The shoulder housing of a robot arm has two side walls and is open between them. This part closes front, top and back against dust and fingers, and comes off for service.

Seen from the side, with the base at y = 0:

- back wall at x = 45, rounded R6 about (39, 37)
- straight roof to a drum of R37 about (-25, 55)
- hollow throat of R12 down to the front wall at x = -45

The side walls have ledges 0.8 mm below this outline, between rims 83 mm apart. The outside must lie flush with the rims. M2.5 threads wait in the front and back ledges, at y = 10 and 34.5 mm either side of the middle.

With the side walls in place, it can only go on from above. It carries no load. We need 20 a year.

A single strip does the job: 0.8 mm 5052-H32, as thick as the ledge is deep. It is cut by laser with its four 2.9 mm holes, then bent at the roof corner and rolled round drum and throat. No forming die is needed for 20 a year.

The strip is 82.6 mm wide, which leaves 0.2 mm to each rim. It ends 0.2 mm above the base, so it rests on the ledges and not on its edges.

The drum stands 62 mm ahead of the datum and the front wall only 45 mm. The front leg therefore has to spring open 17 mm to pass the drum. Thin sheet, open at the foot, allows that; whether it springs fully back is to be tried on the first one. Four button-head screws near the foot pull both legs home.

The part in CadQuery (millimetres):

```python
"""Shoulder wrap cover. One strip round drum and roof, sprung over the ledges. y is up and z the axis."""

from math import asin, atan2, cos, hypot, sin, sqrt
import cadquery as cq

CLEAR = {1.6: 1.8, 2: 2.4, 2.5: 2.9, 3: 3.4, 4: 4.5, 5: 5.5, 6: 6.6}
SEAM = 0.2  # here between the strip's ends and the base


class Pitch:
    """A joint's housing. In this part y = 0 is the base, x = 0 its middle, +x the sloping back, and z runs along the joint's axis."""

    def __init__(self, side, ahead, height, drum, back_wall):
        self.side = side
        self.ahead = ahead  # the axis, ahead of the link below
        self.height = height
        self.drum = drum
        self.back_wall = back_wall

    @property
    def half(self): return self.side / 2


SHOULDER = Pitch(90, 25, 55, 37, 37)
PLATE_RIM = 3.5  # of a side plate, beside the wrap cover
WRAP, WRAP_SCREW_HEIGHT, WRAP_SCREW_INSET, THROAT, ROOF_CORNER = 0.8, 10, 10.5, 12, 6


def tangent_runs(wheels):
    """Start and end of the straight runs of a line laid anticlockwise round circles (x, y, r); r < 0 is a hollow."""
    runs = []
    for (x0, y0, r0), (x1, y1, r1) in zip(wheels, wheels[1:] + wheels[:1]):
        way = atan2(y1 - y0, x1 - x0) - asin((r1 - r0) / hypot(x1 - x0, y1 - y0))
        runs.append(((x0 + r0 * sin(way), y0 - r0 * cos(way)), (x1 + r1 * sin(way), y1 - r1 * cos(way))))
    return runs


def outline(wheels):
    """The closed line round the wheels."""
    runs = tangent_runs(wheels)
    sketch = cq.Workplane("XY").moveTo(*runs[0][0])
    for (start, end), following, wheel in zip(runs[:-1], runs[1:], wheels[1:]):
        sketch = sketch.lineTo(*end)
        if wheel[2]:
            sketch = sketch.tangentArcPoint(following[0], relative=False)
    return sketch.close()


def body_wheels(pitch, inset=0):
    """Side view of the housing, from the seam up: back wall, roof, drum, throat and front wall."""
    across = pitch.half + THROAT - pitch.ahead
    throat = pitch.height - sqrt((pitch.drum + THROAT) ** 2 + 1.5 ** 2 - across ** 2)
    return [
        (pitch.half - inset, SEAM, 0),
        (pitch.half - ROOF_CORNER, pitch.back_wall, ROOF_CORNER - inset),
        (-pitch.ahead, pitch.height, pitch.drum - inset),
        (-pitch.half - THROAT, throat, -THROAT - inset),
        (inset - pitch.half, SEAM, 0),
    ]


def wrap_width(pitch):
    return pitch.side - 2 * PLATE_RIM - 0.4


def wrap_spots(pitch):
    return [(WRAP_SCREW_HEIGHT, z * (pitch.half - WRAP_SCREW_INSET)) for z in (-1, 1)]


pitch = SHOULDER

half = wrap_width(pitch) / 2
cover = outline(body_wheels(pitch)).extrude(half, both=True)
cover = cover.cut(outline(body_wheels(pitch, WRAP)).extrude(half, both=True))

# each screw hole runs through the front and back walls
holes = cq.Workplane("YZ").pushPoints(wrap_spots(pitch)).circle(CLEAR[2.5] / 2).extrude(pitch.side, both=True)

result = cover.cut(holes)
```
